This piece closes the top of a wheeled stand and carries a commercial oven of about 200 kg with 105 kg of food, on a floor that is washed daily. It lies on a welded frame 800 mm deep and 1,114 mm wide: 40 mm square legs at the corners, with 30 mm square tubes flush between them, the side ones centred 20 mm in from the frame's sides. Measured from the frame's front right corner, the oven's four feet (150 mm deep, 100 mm wide) are centred 108 and 726 mm back and 52 and 1,062 mm across; each is held by an M10 bolt from below. The tubes should be hidden from the sides and rear. 800 are needed a year.

Each foot brings about 750 N, but its outer part stands over a side tube, so the sheet only has to spread the load and shed water. I use 1.5 mm 304 stainless, laser cut and folded into a shallow pan, 829 x 1,120 mm. It overhangs the frame by 3 mm at the sides and rear and by 26 mm in front.

The side and rear skirts are 42 mm deep, which covers the 30 mm tubes with about 10 mm to spare. The front edge is only an 18 mm lip; the side skirts slope up to meet it over 23 mm. Four 12 mm holes give the M10 bolts 1 mm all round, to take up errors between two welded frames.

The model, in FreeCAD:

```python
"""Stand top.

x runs to the rear, y to the left and z up from the floor. The frame's front right corner is at x = 22, y = 3.
"""

import FreeCAD as App
import Part
from FreeCAD import Vector

SKIN = 1.5
WIDTH = 1120
FOOT_X = (130, 748)
FOOT_W = 100
FOOT_INSET = 5
STAND_Z, STAND_X, SKIRT, LIP, LIP_L, SKIRT_X = 672, (-4, 825), 42, 18, 24, 43
CORNER_GAP = 0.2
FEET = [(x, y) for y in (FOOT_INSET + FOOT_W / 2, WIDTH - FOOT_INSET - FOOT_W / 2) for x in FOOT_X]


def rounded_block(width, length, top, radius):
    """A block as high as the skirt, with its two top edges parallel to y rounded."""
    block = Part.makeBox(width, length, SKIRT, Vector(-width / 2, -length / 2, top - SKIRT))
    edges = [
        e for e in block.Edges
        if e.CenterOfMass.z > top - 0.1 and abs(e.CenterOfMass.x) > width / 2 - 0.1
    ]
    return block.makeFillet(radius, edges)


def channel(width, length, t):
    """A sheet with a skirt folded down along the two edges parallel to y, with an inside radius of one thickness."""
    bend_length = length - 4 * t
    outside = rounded_block(width, bend_length, 0, 2 * t)
    inside = rounded_block(width - 2 * t, bend_length, -t, t)
    # the flanges run on to meet at the corners
    flange_length = length - 2 * (t + CORNER_GAP)
    flanges = [
        Part.makeBox(t, flange_length, SKIRT - 2 * t, Vector(x, -flange_length / 2, -SKIRT))
        for x in (-width / 2, width / 2 - t)
    ]
    return outside.cut(inside).multiFuse(flanges).removeSplitter()


front, rear = STAND_X
depth = rear - front

top = channel(depth, WIDTH, SKIN).fuse(
    channel(WIDTH, depth, SKIN).rotated(Vector(0, 0, 0), Vector(0, 0, 1), 90)
)
top = top.removeSplitter().translated(Vector((front + rear) / 2, WIDTH / 2, STAND_Z))

# the skirts taper to the front lip
taper = Part.Face(Part.makePolygon([
    Vector(front, 0, STAND_Z - SKIRT),
    Vector(SKIRT_X, 0, STAND_Z - SKIRT),
    Vector(front + LIP_L, 0, STAND_Z - LIP),
    Vector(front, 0, STAND_Z - LIP),
    Vector(front, 0, STAND_Z - SKIRT),
])).extrude(Vector(0, WIDTH, 0))

holes = [Part.makeCylinder(12 / 2, 2 * 9, Vector(x, y, STAND_Z - 9)) for x, y in FEET]

result = top.cut(taper).cut(Part.makeCompound(holes)).removeSplitter()
Part.show(result)
```
